A stone polisher's operator sets the tool's pressure at the front of the spindle box, where a panel has to carry three air devices and close the opening behind them. From the middle of that opening, which is 130 mm wide and 180 high, the box has M5 threads at ±72 across and ±104 up; the devices are a gauge with a 52 mm barrel and a 60 mm bezel, a regulator with 30 and 38, and a toggle valve with 12 and 17, and their rear nuts measure 66, 40 and 20 mm over the corners. Water and grit hit the panel all day, gloved hands work it, and 60 are made a year.

Hands and grit would soon wear paint off around the knobs, so the plate is bare 304 stainless, 2 mm thick and laser-cut complete. It needs no bend and no second operation.

At 166 x 230 mm it overlaps the opening by 18 mm at the sides and 25 mm above and below. That covers the box's threads, which get 5.5 mm holes.

The gauge sits highest, 45 mm above the middle, where it is read over the operator's hand. The regulator is 27 mm below the middle, which leaves 23 mm between the two bezels. The toggle valve is 52 mm to the left and 5 mm down. Its nut ends 62 mm from the middle and so clears the opening's edge at 65. Each device hole is 0.5 mm over its barrel. The corners are rounded by 2 mm.

The part in build123d (millimetres):

```python
"""Gauge plate."""

import functools
from build123d import *

BOTH = (-1, 1)
CLEAR = {3: 3.4, 4: 4.5, 5: 5.5, 6: 6.6, 8: 9, 10: 11, 12: 13.5, 16: 17.5, 20: 22}
GAUGE_PLATE = (166, 230, 2)
GAUGE_SCREWS = [(a * 72, b * 104) for a in BOTH for b in BOTH]
GAUGE_AT, REGULATOR_AT, TOGGLE_AT = (0, 45), (0, -27), (-52, -5)


def piece(build):
    """Builds a piece once and gives it a .features record, whose lists stay empty for this plate."""
    @functools.cache
    @functools.wraps(build)
    def built(*sizes):
        piece.features = {"holes": [], "threads": [], "keys": []}
        part = build(*sizes)
        part.features = piece.features
        return part
    return built


def block(xs, ys, zs, r=0, mode=Mode.ADD):
    """A box between limits; a single number is a width about the middle. r rounds its upright edges."""
    (x0, x1), (y0, y1), (z0, z1) = [sorted(v) if isinstance(v, tuple) else (-v / 2, v / 2) for v in (xs, ys, zs)]
    with BuildSketch(Plane.XY.offset(z0)) as sketch:
        with Locations(((x0 + x1) / 2, (y0 + y1) / 2)):
            RectangleRounded(x1 - x0, y1 - y0, r) if r else Rectangle(x1 - x0, y1 - y0)
    extrude(sketch.sketch, z1 - z0, mode=mode)


def boss(d, z0, z1, spots=((0, 0),), plane=Plane.XY, mode=Mode.ADD):
    with BuildSketch(plane.offset(z0)) as sketch:
        with Locations(*spots):
            Circle(d / 2)
    extrude(sketch.sketch, z1 - z0, mode=mode)


def bore(d, z0, z1, spots=((0, 0),), plane=Plane.XY):
    boss(d, z0, z1, spots, plane, Mode.SUBTRACT)


@piece
def make_gauge_plate():
    w, h, t = GAUGE_PLATE
    with BuildPart() as plate:
        block(w, h, (0, t), 2)
        bore(CLEAR[5], 0, t, GAUGE_SCREWS)
        for d, spot in ((52.5, GAUGE_AT), (30.5, REGULATOR_AT), (12.5, TOGGLE_AT)):
            bore(d, 0, t, [spot])
    return plate.part


result = make_gauge_plate()
```
